Process gas, vent air, a gauge line and a temperature probe each enter a vacuum chamber through a 12 mm hole in its roof, which is 6 mm of 304 stainless steel, and each needs a port for a G1/8 fitting. The fittings have 7 mm of thread and seal under a hexagon of up to 14 mm across flats; hoses have a 4 mm bore, and the probe's 4 mm stem reaches 44 mm down from its seal face to an electrode that lies 24 mm below the roof's inside. With four ports in each of 200 machines, 800 a year are needed, tight against 101 kPa, resistant to oxygen plasma and without a crevice that opens to the vacuum.

One boss serves all four ports, so the most demanding fitting, the probe, sets its sizes. Its stem fixes the height above the roof: 44 − 24 − 6 = 14 mm. It also sets the bore: 5 mm leaves 0.5 mm round the stem, and is wider than the hoses.

The boss is turned from 304 bar, which welds to the roof. A spigot of 11.9 mm centres it in the 12 mm hole. At 6 mm long it ends flush with the inside, where a weld all round closes the gap towards the vacuum. The shoulder rests on the roof and sets the height.

The body is 18 mm across. Inside its chamfer, the top face is 17 mm wide and supports the whole of a 14 mm hexagon, whose corners measure 16.2 mm. The seal face and thread are cut in one chucking, so the seal is pressed evenly. The thread is 9 mm deep, 2 mm more than the fittings need, so they seat on the face before they run out of thread.

CAD program (FreeCAD, mm):

```python
"""Port boss."""

from math import radians, tan

import FreeCAD as App
import Part
from FreeCAD import Vector

WALL = 6
PIPE_THREAD = 9.73
PIPE_CORE = 8.8
PIPE_TAP = 9
PIPE_DRILL = 12
BOSS_D, BOSS_H, BOSS_SPIGOT, BOSS_BORE = 18, 14, 12, 5
DRILL_POINT, EDGE = 140, 0.5  # the angle of carbide drills; the chamfer on turned edges


def hole(d, start, end):
    return Part.makeCylinder(d / 2, abs(end - start), Vector(0, 0, min(start, end)))


def drilled(d, start, end):
    """A blind hole that ends in the drill's point."""
    tip = d / 2 / tan(radians(DRILL_POINT / 2))
    point = Part.makeCone(0, d / 2, tip, Vector(0, 0, end - tip))
    return hole(d, start, end).fuse(point)


def turned(profile):
    """Revolves (diameter, z) points about the z axis."""
    points = [Vector(d / 2, 0, z) for d, z in profile]
    face = Part.Face(Part.makePolygon(points + points[:1]))
    return face.revolve(Vector(0, 0, 0), Vector(0, 0, 1), 360)


def step_up(d, z, edge=EDGE):
    """In a turned profile: the chamfered corner at which diameter d begins; a negative edge suits a bore."""
    return [(d - 2 * edge, z), (d, z + abs(edge))]


def step_down(d, z, edge=EDGE):
    """Likewise, the corner at which diameter d ends."""
    return [(d, z - abs(edge)), (d - 2 * edge, z)]


part = turned([(BOSS_BORE, -WALL), *step_up(BOSS_SPIGOT - 0.1, -WALL), (BOSS_SPIGOT - 0.1, 0), (BOSS_D, 0), *step_down(BOSS_D, BOSS_H), (BOSS_BORE, BOSS_H)])
part = part.cut(drilled(PIPE_CORE, BOSS_H, BOSS_H - PIPE_DRILL))
part = part.cut(hole(PIPE_THREAD, BOSS_H - PIPE_TAP, BOSS_H))

result = part.removeSplitter()
Part.show(result)
```
